Every key of a wall switch shows its state by a lamp on the board behind it. This part brings that light to the key's face. Sizes are in mm, z from the wall, x and y from the key's centre.

- The key has a 3.6 hole at (10.5, -3.7), with a flat seat round it at z = 9.5, facing back, 5.6 across.
- A 1.6 stud stands behind the seat, 4.2 from the hole's axis toward the centre line. Its end can be formed into a head behind z = 8.5.
- The key's face is crowned across x at a radius of 93.9, with its crest at z = 11.9. The indicator should lie flush with it.
- The lamp is at (10.5, -2.4), on a board at z = 4.6, behind a window in a fixed plate whose front is at z = 5.8.
- Pressed, the key carries this part back by up to 1.4.
- Needed: 200,000 a year.

Light has to pass and heat staking must not crack it, so clear polycarbonate suits, injection moulded and gated at the flange, out of sight.

The shaft is 3.4 mm across, a slip fit in the 3.6 hole. Its front is cut to the key's crown, so it lies flush in one position only. A tab with a 1.7 mm hole goes over the stud and fixes that position; the stud's head then holds the part.

The flange is 4.8 mm square and 1 mm thick. It bears on the seat all round the hole, so the rod can't come out at the front. A finger's push on the rod goes through the tab into the stud's head.

Behind the flange a 3 mm foot reaches back to z = 7.3, close to the lamp. That is 1.5 mm in front of the fixed plate, just more than the 1.4 mm it moves.

CAD program (CadQuery, mm):

```python
"""Light pipe. Its tab goes over the key's stud, so that it fits one way only.

Here x and y are from the axis of the key's 3.6 hole, not from the key's centre; z is from the wall.
"""

import cadquery as cq

DRAFT = 1
PLAY = 0.2  # between mouldings
OPENING_W = 33.3  # as in a decorator plate
BEZEL_GAP = 0.5  # round the keys
CAP_W = OPENING_W - 2 * BEZEL_GAP
CAP_CREST, CAP_SAG = 11.9, 1.4
STUD_D = 1.6
PIPE_D, PIPE_X = 3.6, 10.5
PIPE_SEAT, PIPE_FLANGE, PIPE_T, PIPE_TAB, PIPE_FOOT_D, PIPE_FOOT = 9.5, 4.8, 1, 4.2, 3, 7.3


def post(d, z0, z1):
    """A round post that narrows from z0 down to z1, where it is d across."""
    return cq.Workplane("XY", origin=(0, 0, z1)).circle(d / 2).extrude(z0 - z1, taper=-DRAFT)


radius = ((CAP_W / 2) ** 2 + CAP_SAG**2) / (2 * CAP_SAG)
crown = (
    cq.Workplane("XZ", origin=(-PIPE_X, 0, CAP_CREST - radius))
    .circle(radius)
    .extrude(PIPE_D, both=True)
)
light = (
    cq.Workplane("XY", origin=(0, 0, PIPE_SEAT))
    .circle((PIPE_D - PLAY) / 2)
    .extrude(CAP_CREST)
    .intersect(crown)  # flush with the key's face
)

seat = cq.Workplane("XY", origin=(0, 0, PIPE_SEAT))
tab = seat.center(-PIPE_TAB / 2, 0).slot2D(PIPE_TAB + STUD_D + 2, STUD_D + 2).extrude(-PIPE_T)
flange = (
    seat.rect(PIPE_FLANGE, PIPE_FLANGE)
    .extrude(-PIPE_T)
    .union(tab)
    .faces(">Z")
    .workplane(origin=(-PIPE_TAB, 0, PIPE_SEAT))
    .hole(STUD_D + 0.1)
)

result = flange.union(light).union(post(PIPE_FOOT_D, PIPE_SEAT - PIPE_T, PIPE_FOOT))
```
